A standing filter cartridge needs a lower end cap. The felt and its cages are stood in liquid resin in this cap until it sets, and raw air then enters the cartridge through the cap's middle. There are 16 cartridges in a collector, 960 caps a year.

Diameters are about the cartridge's axis, heights from the cap's underside.
- Cages and felt reach from 186 to 282. The resin is 12 deep and must wrap them on both sides.
- A separate ring, 178 outside and 16 high, is the resin's inner wall. It ends flush with the underside.
- A sponge sealing ring, 184 to 214, is glued underneath and needs a flat face.
- Cartridges stand 300 apart in one direction and 324 in the other, and are lifted in and out between their neighbours.

A spindle presses the cartridge down with 450 N. Cutting oil runs over the cap all the time.

The cap is the floor and outer wall of a ring-shaped mould that stays on the cartridge. I spin it from 1 mm DC01, a soft sheet that takes this well. At 960 a year a simple former does, without a press tool. It is zinc plated with its inner ring.

The outside is 290. That gives 3 mm of resin round the felt's 282 and keeps 10 mm between neighbours at the 300 spacing. The wall is 16 high: above the 1 mm floor and 12 of resin, 3 remain so that it doesn't spill while the felt is pushed in.

The 178 hole takes the inner ring. From there the floor is flat almost to the wall, so the sponge ring lies wholly on a plane face. The corner has an inside radius of 3, outside the area of the seal.

Thin sheet is enough for 450 N, because the set resin backs the floor and the sponge spreads the force over 9,400 mm².

CAD program (OpenSCAD, mm):

```openscad
// Bottom cap.

$fn = 360;

CARTRIDGE_D = 290;
CAP_H = 16;
TROUGH_T = 1;
TROUGH_R = 3;
LIP_D = 178;

ARC_STEPS = 24;

function arc(centre, r, from, to) = [
    for (i = [0 : ARC_STEPS])
        let (a = from + (to - from) * i / ARC_STEPS)
            centre + r * [cos(a), sin(a)]
];

// The section of sheet t thick, from the lip out to the wall, bent to the inside radius r.
module folded(t, r) {
    outside = CARTRIDGE_D / 2;
    bend = [outside - t - r, t + r];
    polygon(concat(
        [[LIP_D / 2, 0]],
        arc(bend, r + t, -90, 0),
        [[outside, CAP_H], [outside - t, CAP_H]],
        arc(bend, r, 0, -90),
        [[LIP_D / 2, t]]
    ));
}

rotate_extrude()
    folded(TROUGH_T, TROUGH_R);
```
